A bought joystick needs a cover plate that holds it and closes its box, which stands in front of a seated child.

Taking the stick's axis as datum:

- The box is 88 mm square with 2 mm corner radii. Its four posts stand 39.5 mm from the axis in both directions and take 2.2 mm tapping screws.
- The joystick's body, 46 mm square, hangs below. Its rubber boot needs a 40 mm opening.
- Four M3 threads in the body lie on a 50 mm circle, on the diagonals. M3 × 12 screws come from above through a 58 mm bezel that leaves 3 mm under their heads; they need at least 4 mm of thread.
- The stick is pulled and leaned on in every direction.
- Edges must be kind to hands.
- Five a year, so tooling can't be paid back.

Without a mould, sintered PA12 is a good match: tough, light and made straight from the drawing, here in dark grey.

The plate is 88 mm square and 4 mm thick. Thickness is a balance here. The joystick hangs from it, so it should be stiff, but the M3 × 12 screws must still reach the body. After 3 mm of bezel and 4 mm of plate, 5 mm of thread is left, 1 mm more than asked.

The 40 mm opening passes the boot. Four 3.4 mm holes on the 50 mm circle clamp the plate between bezel and body, so the leaning load goes into it over a ring and not at four points. Four 2.6 mm holes at the corners take the box's screws. The upper outside edge has a 0.5 mm chamfer for the hands.

The part in build123d (millimetres):

```python
"""Joystick lid."""

import math
from build123d import *

LEAD_IN = 0.5
CLEAR = {3: 3.4, 4: 4.5, 5: 5.5, 6: 6.6}
CASE = 88
CASE_R = 2
CASE_LID = 4
CASE_SCREW = 39.5
STICK_OPENING = 40
STICK_PCD = 50


def polar(r, degrees):
    return r * math.cos(math.radians(degrees)), r * math.sin(math.radians(degrees))


CASE_SCREWS = [(x, y) for x in (-CASE_SCREW, CASE_SCREW) for y in (-CASE_SCREW, CASE_SCREW)]
STICK_SCREWS = [polar(STICK_PCD / 2, a) for a in range(45, 360, 90)]

with BuildPart() as lid:
    with BuildSketch():
        RectangleRounded(CASE, CASE, CASE_R)
    extrude(amount=-CASE_LID)
    chamfer(lid.edges().group_by(Axis.Z)[-1], LEAD_IN)
    Hole(STICK_OPENING / 2)
    with Locations(STICK_SCREWS):
        Hole(CLEAR[3] / 2)
    with Locations(CASE_SCREWS):
        Hole(1.3)

result = lid.part
```
